A 70 kg sewer robot is lowered into manholes by a bridle whose claws slide under 14 mm balls on 9 mm necks; this piece is the ball that one claw grips, and 240 are needed a year. It stands in an M8 thread, 12 mm deep from seat to underside, in a lid that must stay watertight there; the thread's mouth is opened to 8.6 mm for 2.3 mm. The ball's centre has to be 11.5 mm above the seat, the claw comes in from the side through a slot 20 mm wide, and two studs may carry everything, with legs 30 degrees off the vertical and a shock factor of two.

Two studs share 70 x 9.81 x 2 = 1,373 N, so each takes 687 N upward and, at 30 degrees, 397 N sideways. That bends the 9 mm neck with 397 x 10 / 72 = 55 MPa. A 14 mm flange props the stud on its seat, and the 6.2 mm thread relief sees (687 + 397 x 11.5 / 7) / 30 = 45 MPa.

I turn it from 304 bar, ball first; it lives in sewage and needs no coating. The relief under the flange is 2.5 mm long and doubles as the groove for a 6 x 1.5 O-ring, so the seal costs no extra cut. The thread ends at 11 mm, inside the lid's 12.

Between flange and ball 4.6 mm of neck stays free for the claw. Spanner flats would get in its way, so the drive is a 5 mm hexagon socket, broached 4 mm deep into the top of the ball.

The part in build123d (millimetres):

```python
"""Lifting stud. A ball head for the lowering bridle, driven by a hexagon key and set with locking compound; an O-ring in its thread relief seals it in the lid."""

import math
from collections import namedtuple
from itertools import chain
from build123d import *

Z = Vector(0, 0, 1)
STUD_BALL = 14
STUD_BALL_Z = 11.5
STUD_NECK = 9
STUD_SOCKET = (5, 4)
Step = namedtuple("Step", "kind d depth pitch", defaults=[0])
SUB = Mode.SUBTRACT
RING_LEAD_ANGLE = 30


def blind(d, depth):
    return [Step("blind", d, depth)]


def facing(point, way, x=None):
    return Plane(point, x_dir=x, z_dir=way).location


def all_facing(points, way, frame=Location()):
    return [frame * facing(point, way) for point in points]


def spun(rim):
    """A solid turned about Z from (radius, z) corners."""
    rim = [p for p, before in zip(rim, rim[-1:] + rim) if math.dist(p, before) > 1e-6]
    return Solid.revolve(Face(Wire.make_polygon([(r, 0, z) for r, z in rim])), 360, Axis.Z)


def drill(points, way, *steps, above=0):
    """Stepped holes that enter at the points, from the side that way points to."""
    rim, level = [(0, above)], above
    for step in chain(*steps):
        r = step.d / 2
        if step.kind == "lead":
            rim.append((r + step.depth, level))
            level -= step.depth / math.tan(math.radians(RING_LEAD_ANGLE))
            rim.append((r, level))
            continue
        if step.kind == "countersink":
            rim += [(r, level), (r - step.depth, -step.depth)]
        elif step.kind == "seat" and level == 0:
            rim += [(r + 0.5, 0), (r, -0.5), (r, -step.depth)]
        else:
            rim += [(r, level), (r, -step.depth)]
        level = -step.depth
    rim.append((0, level - 0.3 * step.d * (step.kind == "blind")))
    with Locations(*all_facing(points, way)):
        add(spun(rim), mode=SUB)


def outline_of(corners):
    """(diameter, z) corners as (radius, z); a third number chamfers that corner."""
    points, rim = [Vector(c[0] / 2, c[1]) for c in corners], []
    for k, (corner, p) in enumerate(zip(corners, points)):
        ends = [p + (q - p).normalized() * corner[2] for q in (points[k - 1], points[(k + 1) % len(points)])] if len(corner) > 2 else [p]
        rim += [(e.X, e.Y) for e in ends]
    return rim


def turned(*corners):
    add(spun(outline_of(corners)))


def hex_hole(flats, zs):
    with BuildSketch(Plane.XY.offset(zs[0])) as sketch:
        RegularPolygon(flats / 2, 6, major_radius=False)
    extrude(sketch.sketch, amount=zs[1] - zs[0], mode=SUB)


(flats, depth), top = STUD_SOCKET, STUD_BALL_Z + STUD_BALL / 2
with BuildPart() as part:
    turned((0, -11), (8, -11, 0.8), (8, -2.5), (6.2, -2.5), (6.2, 0), (14, 0), (14, 1.5), (STUD_NECK, 1.5), (STUD_NECK, STUD_BALL_Z), (0, STUD_BALL_Z))
    with Locations((0, 0, STUD_BALL_Z)):
        Sphere(STUD_BALL / 2)
    drill([(0, 0, top)], Z, blind(flats - 0.1, depth + 1.5))
    hex_hole(flats, (top - depth, top))

result = part.part
```
